For the last few micrometres of focus, a student turns this knob with the fingertips, and one turn moves the microscope's stage 0.39 mm. It sits on a steel shaft that stands 12 mm out from a spring washer, is 3.6 mm across, is knurled from 4 to 11.5 mm and has an M2 thread in its end, which is chamfered by 0.25 mm; the washer, 9 mm across, must be held at a height of 0.7 mm against the face of a coarse knob 55 mm across, whose rim has to stay within reach. The knob may be forced with 1 N m and is wiped with 70% ethanol, and with one at each end of the shaft 8,000 are needed a year.

Fine control comes from a large rim. At 40 mm across, 1 mm of finger travel moves the stage 0.39 / (π x 40) = 0.003 mm, and the coarse knob's rim still stands out by 7.5 mm all round. The knob is 16 mm deep, with 72 flutes 0.5 mm deep for the fingertips.

It is moulded in ABS as a hollow cap, with a skirt and web about 2 mm thick and a central boss about 8 mm across. The boss's bore is drilled to 3.55 mm after moulding, because the press fit on the 3.6 mm knurl needs a closer size than a tapered moulded hole. At 1 N m the knurl loads the plastic with 1,000 / (1.8 x π x 3.6 x 7.5) = 6.6 MPa in shear.

An M2 screw, its head sunk in the face, pulls a 2.2 mm floor down on the shaft's end. That stop, not the fitter's hand, sets the spring washer's height and so the knob's drag.

The model, in CadQuery:

```python
"""Fine knob."""

import math
import cadquery as cq

FINE_H = 16
FINE_FLOOR, KNOB_WEB, INTO_POINT = 12, 2.2, 0.14  # the chamfered end sinks so far into the drill's point
SEAT_D, SEAT_DEPTH = 3.55, FINE_FLOOR - INTO_POINT


def flutes(count, depth, start, end):
    """Vee grooves round a grip, between two points (r, z) of its surface."""
    r, z = start
    run = cq.Vector(end[0] - r, 0, end[1] - z)
    vee = cq.Wire.makePolygon(
        [cq.Vector(r - depth, 0, z), cq.Vector(r + 0.05, -depth - 0.05, z), cq.Vector(r + 0.05, depth + 0.05, z)],
        close=True,
    )
    flute = cq.Solid.extrudeLinear(vee, [], run)
    return cq.Workplane("XY").polarArray(0, 0, 360, count).eachpoint(lambda loc: flute.moved(loc))


def screw_seat(top, floor):
    """The middle of a knob's section, from its face down to the end of its shaft."""
    return [(2.4, top), (2.25, floor + KNOB_WEB), (1.15, floor + KNOB_WEB), (1.1, floor)]


profile = [
    (18, 0), (20, 0), (19.75, FINE_H - 2.5), (17.5, FINE_H),
    (15.4, FINE_H), (15.2, FINE_H - 0.4), (14.8, FINE_H - 0.4), (14.6, FINE_H),
    *screw_seat(FINE_H, FINE_FLOOR), (1.45, FINE_FLOOR), (1.6, 0),
    (3.8, 0), (4, FINE_H - 2.2), (16.6, FINE_H - 2.2), (17.75, FINE_H - 3.5),
]

# round the three inner corners under the web
section = (
    cq.Sketch()
    .polygon([*profile, profile[0]])
    .vertices(cq.selectors.BoxSelector((3, FINE_H - 4, -1), (18, FINE_H - 2, 1)))
    .fillet(1)
)

blank = (
    cq.Workplane("XZ")
    .placeSketch(section)
    .revolve(360, (0, 0, 0), (0, 1, 0))
    .cut(flutes(72, 0.5, (19.95, 3), (19.7, FINE_H)))
)

# bore for the shaft, with the drill's 118 degree point
seat_r = SEAT_D / 2
seat = (
    cq.Workplane("XZ")
    .polyline([
        (0, -0.5),
        (seat_r, -0.5),
        (seat_r, SEAT_DEPTH),
        (0, SEAT_DEPTH + seat_r / math.tan(math.radians(118 / 2))),
    ])
    .close()
    .revolve(360, (0, 0, 0), (0, 1, 0))
)

result = blank.cut(seat)
```
